The tread of a child's running foot has to grip track, grass and wet pavement under 1,619 N while the foot rolls from 25° back to 20° forward. Take the tread's centre of curvature, 127 mm above the ground, as datum. The foam midsole above it has an underside of 123 mm radius, which this part covers from 48.5° behind the lowest point to 12° ahead. At the front it runs about 17 mm under the tongue of a rubber toe cap, 66.5 mm wide with round corners, which takes over the rolling. The foam's blunt rear end, 89.5 mm behind the centre, lies open to scuffing up to the blade's sloping underside. The wings of a rubber strap flank this end, 65 mm apart. One is needed per foot, 1,000 a year.

Ground at z = 0 and foam at 123 mm radius leave 4 mm of thickness. I split it into a 1.6 mm web, which bends with the sole, and 2.4 mm of tread depth.

Natural rubber grips well and resists wear, and compression moulding on the curve forms web and tread together. Seven blocks run along each edge, most at an 8° pitch, which is 18 mm on the ground. Each has a sipe across it so that it can flex. Between them stand 35 hexagonal studs in staggered rows, which bite in any direction. Blocks and studs taper by 14°, so they leave the mould and shed mud.

At the rear a wall 2 mm thick rises to the blade's underside and covers the foam. The front corners are trimmed round to stay under the toe cap. The web is 65 mm wide.

The part in build123d (millimetres):

```python
"""Outsole.

x runs toward the toe, y across, z up from the ground. The tread's centre of curvature lies at x = 25, z = 127.
Angles count from straight down, positive toward the toe.
"""

import math
from build123d import *

BLADE_TOP = 191
ARM_T = 11
BACK_T = 7.6
SOLE_T = 3.9  # the blade's thickness at the lowest point of its sweep, the curve above the foam
TAPER = 3  # the underside's centre lies this far behind the sweep's: 6.2 thick at the foot of the shank, 3.2 at the tip
BEND_R = 54
BEND = (-40, BLADE_TOP - ARM_T - BEND_R)
SWEEP = (34, 132)
SWEEP_R = 115
TREAD_R = 127
TREAD = (25, TREAD_R)
TREAD_FROM, TREAD_TO = -48.5, 12
OUTSOLE_W = 65
WEB_T, LUG_H = 1.6, 2.4
LUG_PITCH, LUG_GAP, LUG_ROWS = 8, 2.6, 6
LUG_TAPER = 14
SIPE_R = 0.8  # across the middle of each edge block
BLOCK_W, BLOCK_INSET = 13, 0.1
STUD_D, STUD_STEP, STUD_ROWS = 10.5, 12.5, 14
HEEL_X, HEEL_T = -66.5, 2
CAP_AT, CAP_RISE = 4, 9.5
CAP_L = 32
CAP_W = 66.5
CAP_CORNER = 23
CAP_WALL = 3
WING_IN = 32.5


def tan(degrees):
    return math.tan(math.radians(degrees))


def on(centre, radius, angle):
    """The point (x, z) of a curve at that angle."""
    return centre[0] + radius * math.sin(math.radians(angle)), centre[1] - radius * math.cos(math.radians(angle))


def arc(centre, radius, start, end):
    return CenterArc(centre, radius, start - 90, end - start)


def shank_angle(bend_r, sweep, sweep_r):
    """Where the straight shank touches the bend and the sweep."""
    dx, dz = sweep[0] - BEND[0], sweep[1] - BEND[1]
    return math.degrees(math.atan2(dz, dx) - math.asin((sweep_r - bend_r) / math.hypot(dx, dz)))


def facing(centre, radius, angle):
    """A plane that touches a curve: x toward the toe, z toward the curve's centre."""
    x, z = on(centre, radius, angle)
    return Plane((x, 0, z), (math.cos(math.radians(angle)), 0, math.sin(math.radians(angle))), (centre[0] - x, 0, centre[1] - z))


FAR = 300
BACK_R = BEND_R + BACK_T
UNDER, UNDER_R = (SWEEP[0] - TAPER, SWEEP[1]), SWEEP_R + SOLE_T
SHANK_OUT = shank_angle(BACK_R, UNDER, UNDER_R)
BED_R = TREAD_R - LUG_H - WEB_T
CAP = Plane(facing(TREAD, TREAD_R, CAP_AT).origin, facing(TREAD, 1, CAP_RISE).x_dir, facing(TREAD, 1, CAP_RISE).z_dir)


def toe_plan(plane, length, width, corner):
    """The toe from above, rounded in front and open far to the rear."""
    with BuildSketch(plane) as plan:
        with Locations((length, 0)):
            Rectangle(FAR, width, align=(Align.MAX, Align.CENTER))
        fillet(plan.vertices().group_by(Axis.X)[-1], corner)
    return plan.sketch


def heel_top(x):
    """The blade's underside at x, behind the sweep."""
    root = on(UNDER, UNDER_R, SHANK_OUT)
    return x, root[1] + (x - root[0]) * tan(SHANK_OUT)


def heel_foot(x, radius=BED_R):
    return x, TREAD[1] - math.sqrt(radius**2 - (x - TREAD[0]) ** 2)


web = BED_R + WEB_T
root = BED_R + WEB_T / 2
heel = TREAD_TO - LUG_ROWS * LUG_PITCH
with BuildPart() as outsole:
    with BuildSketch(Plane.XZ):  # web
        with BuildLine():
            arc(TREAD, BED_R, TREAD_FROM, TREAD_TO)
            arc(TREAD, web, TREAD_FROM, TREAD_TO)
            for angle in (TREAD_FROM, TREAD_TO):
                Line(on(TREAD, BED_R, angle), on(TREAD, web, angle))
        make_face()
    extrude(amount=OUTSOLE_W / 2, both=True)
    with BuildSketch(Plane.XZ):  # heel wall
        inner = HEEL_X + HEEL_T
        Polygon(heel_foot(HEEL_X, BED_R + 1), heel_foot(inner, BED_R + 1), heel_top(inner), heel_top(HEEL_X), align=None)
    extrude(amount=WING_IN, both=True)
    blocks = [(heel + (row + 0.5) * LUG_PITCH, LUG_PITCH) for row in range(LUG_ROWS)] + [((TREAD_FROM + heel) / 2, heel - TREAD_FROM)]
    for angle, span in blocks:  # blocks along both edges
        with BuildSketch(facing(TREAD, root, angle).reverse()):
            with GridLocations(1, OUTSOLE_W - BLOCK_W - 2 * BLOCK_INSET, 1, 2):
                Rectangle(math.radians(span) * root - LUG_GAP, BLOCK_W)
        extrude(amount=LUG_H + WEB_T, taper=LUG_TAPER)
    with BuildSketch(Plane.XZ):  # sipes
        with Locations(*[on(TREAD, TREAD_R, angle) for angle, span in blocks]):
            Circle(SIPE_R)
    extrude(amount=OUTSOLE_W, both=True, mode=Mode.SUBTRACT)
    for row in range(1, STUD_ROWS + 1):  # a honeycomb of studs between them
        with BuildSketch(facing(TREAD, root, TREAD_TO - row * LUG_PITCH / 2).reverse()):
            with GridLocations(1, STUD_STEP, 1, 2 + row % 2):
                RegularPolygon(STUD_D / 2, 6)
        extrude(amount=LUG_H + WEB_T, taper=LUG_TAPER)
    with BuildSketch(Plane.XZ):
        with Locations(TREAD):
            Circle(TREAD_R)
    extrude(amount=OUTSOLE_W, both=True, mode=Mode.INTERSECT)
    extrude(toe_plan(CAP, CAP_L - CAP_WALL, CAP_W, CAP_CORNER), FAR, both=True, mode=Mode.INTERSECT)  # its front corners stay under the toe cap

result = outsole.part
```
